- Front half of a drone camera's housing, which tilts 120° each way from level.
- Datum: the tilt axis at the camera's middle; x along the axis, y backward, z up.
- Rear half: meets it at y 0, 18.4 x 15.4 with 3.4 corners. It has 1 mm pins, 1.2 long, at x −3.9, z 6.3 and x 3.9, z −6.3.
- Tilt motor's rotor: 10.6 across, x 5.4 to 8.4; its 9.6 stator goes on outward.
- Bearing: 7 across, x −8.4 to −6.4.
- Camera module: 9.4 square holder, which reaches forward to y −1.4 and must not turn; 7.4 lens that ends at y −8.
- Fork: arms' inner faces at x ±10.2. A step on the −x arm reaches in to x −9.45, from y 3.4 backward, and must end the travel just past 120°.
- Everything swings within an 11 mm radius.
- Loads: 1 N in a 20 g stop; 2 mN m from the motor.
- 500,000 a year.

Motor and bearing both lie on the tilt axis, so the housing is split through that axis. Each half has half of each seat, and the parts drop in from behind before the rear half closes over them. The seats are 0.12 mm wider than motor and bearing, for adhesive.

The part is a cup of PA6, injection moulded and drawn straight forward and back, with walls of 0.8 mm. It narrows toward the lens, and its corners swing within about 10 mm. Four ribs take the square holder and keep the horizon level. The cuts for the motor's rotor and stator start at x 5.2, 0.2 mm short of the rotor. Started at the middle, they would leave the two ribs at x 2.6 short of the holder by 0.5 to 0.7 mm, and it could turn by about 1° before the lens stops in its hole. A raised bezel, 12 x 10.6 mm, frames the lens.

A rib, 1 mm thick, stands out to x −9.9 on the bearing's side. It clears the arm by 0.3 mm and overlaps the step by 0.45 mm, which it meets at about 121° either way. The motor's peak puts only about 0.4 N on it.

CAD program (FreeCAD, mm):

```python
"""Camera front."""

import math
import FreeCAD as App
import Part
from FreeCAD import Vector

WALL = 0.75
CAMERA_W, CAMERA_H, CAMERA_R = 18.4, 15.4, 3.4
CAMERA_FRONT = [(0, CAMERA_W, CAMERA_H), (4, 18, 14.9), (7.2, 16.6, 13.4)]  # distance from the tilt axis, width, height
BEZEL_W, BEZEL_H, BEZEL_T, LENS_D = 12, 10.6, 0.9, 7.4
CAMERA_PINS = [(-3.9, 6.3), (3.9, -6.3)]
HOLDER_W, HOLDER_RIB_X = 9.4, 2.6  # four ribs take the module's square holder, and keep the horizon level
TILT_ROTOR_D = 10.6
TILT_ROTOR_X = 5.4
TILT_ROTOR_H = 3
TILT_BASE_D = 9.6
PIVOT_BEARING_D = 7
PIVOT_BEARING_W = 2
PIVOT_BEARING_X = -8.4
GLUE_PLAY = 0.12  # on the diameter of a bonded seat
STOP_R = 5.2
STOP_W = 1

FORWARD = Vector(0, -1, 0)
RIB_DEPTH = 10
RIB_DRAFT = RIB_DEPTH * math.tan(math.radians(0.6))


def along_x(diameter, x0, x1):
    return Part.makeCylinder(diameter / 2, x1 - x0, Vector(x0, 0, 0), Vector(1, 0, 0))


def rounded_rectangle(y, width, height, radius):
    """A centred outline in the plane at y."""
    a, b = width / 2, height / 2
    c, d = a - radius, b - radius
    m = radius * math.sqrt(0.5)
    return Part.Wire([
        Part.makeLine(Vector(-c, y, -b), Vector(c, y, -b)),
        Part.Arc(Vector(c, y, -b), Vector(c + m, y, -d - m), Vector(a, y, -d)).toShape(),
        Part.makeLine(Vector(a, y, -d), Vector(a, y, d)),
        Part.Arc(Vector(a, y, d), Vector(c + m, y, d + m), Vector(c, y, b)).toShape(),
        Part.makeLine(Vector(c, y, b), Vector(-c, y, b)),
        Part.Arc(Vector(-c, y, b), Vector(-c - m, y, d + m), Vector(-a, y, d)).toShape(),
        Part.makeLine(Vector(-a, y, d), Vector(-a, y, -d)),
        Part.Arc(Vector(-a, y, -d), Vector(-c - m, y, -d - m), Vector(-c, y, -b)).toShape(),
    ])


def drafted_block(x0, x1, z0, z1, draft=RIB_DRAFT):
    """A block from the plane y = 0 forward, wider by draft on each side at its far end."""
    wires = []
    for y, g in ((0, 0), (-RIB_DEPTH, draft)):
        wires.append(Part.makePolygon([
            Vector(x0 - g, y, z0 - g), Vector(x1 + g, y, z0 - g),
            Vector(x1 + g, y, z1 + g), Vector(x0 - g, y, z1 + g),
            Vector(x0 - g, y, z0 - g),
        ]))
    return Part.makeLoft(wires, True, True)


def drafted_slot(x, z, length, width):
    """The same for an upright slot centred on x, z."""
    c = (length - width) / 2
    wires = []
    for y, g in ((0, 0), (-RIB_DEPTH, RIB_DRAFT)):
        r = width / 2 + g
        wires.append(Part.Wire([
            Part.makeLine(Vector(x + r, y, z - c), Vector(x + r, y, z + c)),
            Part.Arc(Vector(x + r, y, z + c), Vector(x, y, z + c + r), Vector(x - r, y, z + c)).toShape(),
            Part.makeLine(Vector(x - r, y, z + c), Vector(x - r, y, z - c)),
            Part.Arc(Vector(x - r, y, z - c), Vector(x, y, z - c - r), Vector(x + r, y, z - c)).toShape(),
        ]))
    return Part.makeLoft(wires, True, True)


def camera_hull(rows, wall):
    wires = []
    for row in rows:
        y = -(row[0] - wall * (row is rows[-1]))
        wires.append(rounded_rectangle(y, row[1] - 2 * wall, row[2] - 2.2 * wall, CAMERA_R - wall))
    hull = Part.makeLoft(wires, True, False)
    end = -(rows[-1][0] - wall)
    return hull.makeFillet(1.2 - wall, [e for e in hull.Edges if abs(e.CenterOfMass.y - end) < 1e-3])


def camera_half(rows):
    """A cup with half of the seats for the tilt motor's rotor and the pivot bearing."""
    seat = PIVOT_BEARING_X + PIVOT_BEARING_W
    motor = TILT_ROTOR_X - 0.2  # the motor's cuts start here, clear of the holder's ribs

    rotor_wall = drafted_block(TILT_ROTOR_X + 1.5, TILT_ROTOR_X + 6.5, -CAMERA_H / 2 - 1, CAMERA_H / 2 + 1)
    bearing_h = PIVOT_BEARING_D / 2 + WALL
    bearing_block = drafted_block(seat + WALL - 5, seat + WALL, -bearing_h, bearing_h)
    # the bearing lies on a rib between two pockets
    pockets = [drafted_block(seat - PIVOT_BEARING_W, seat, z - 1.1, z + 1.1, -RIB_DRAFT) for z in (-1.5, 1.5)]
    ribs = [rotor_wall, bearing_block.cut(pockets)]
    for x, z in CAMERA_PINS:
        ribs.append(drafted_slot(x, z + math.copysign(1, z), 4.3, 2.3))
    for x in (-HOLDER_RIB_X, HOLDER_RIB_X):
        for z in (-HOLDER_W / 2 - 2, HOLDER_W / 2 + 2):
            ribs.append(drafted_block(x - WALL / 2, x + WALL / 2, z - 2, z + 2))

    room = camera_hull(rows, WALL + 0.05)
    for rib in ribs:
        room = room.cut(rib)

    half = camera_hull(rows, 0).cut(room)
    for seat_cut in (
        along_x(TILT_ROTOR_D + GLUE_PLAY, motor, TILT_ROTOR_X + TILT_ROTOR_H),
        along_x(TILT_BASE_D + 0.4, motor, CAMERA_W),
        along_x(PIVOT_BEARING_D + GLUE_PLAY, PIVOT_BEARING_X, seat),
        along_x(PIVOT_BEARING_D - 1, -CAMERA_W, 0),
    ):
        half = half.cut(seat_cut)
    return half


nose = CAMERA_FRONT[-1][0]
front = camera_half(CAMERA_FRONT)

inset = BEZEL_T * math.tan(math.radians(15))
bezel = Part.makeLoft([
    rounded_rectangle(-nose, BEZEL_W, BEZEL_H, 2.5),
    rounded_rectangle(-nose - BEZEL_T, BEZEL_W - 2 * inset, BEZEL_H - 2 * inset, 2.5 - inset),
], True, True)
front = front.fuse(bezel)
front = front.cut(Part.makeCylinder(LENS_D / 2 + 0.05, 4, Vector(0, -nose + 2, 0), FORWARD))

# stop rib
stop = Part.makeBox(1.2, STOP_R + STOP_W / 2 - PIVOT_BEARING_D / 2 + 0.45, STOP_W,
                    Vector(-CAMERA_W / 2 - 0.1 - 0.6, -STOP_R - STOP_W / 2, -STOP_W / 2))
front = front.fuse(stop)

for x, z in CAMERA_PINS:
    front = front.cut(Part.makeCylinder(0.55, 1.6, Vector(x, 0, z), FORWARD))

result = front.removeSplitter()
Part.show(result)
```
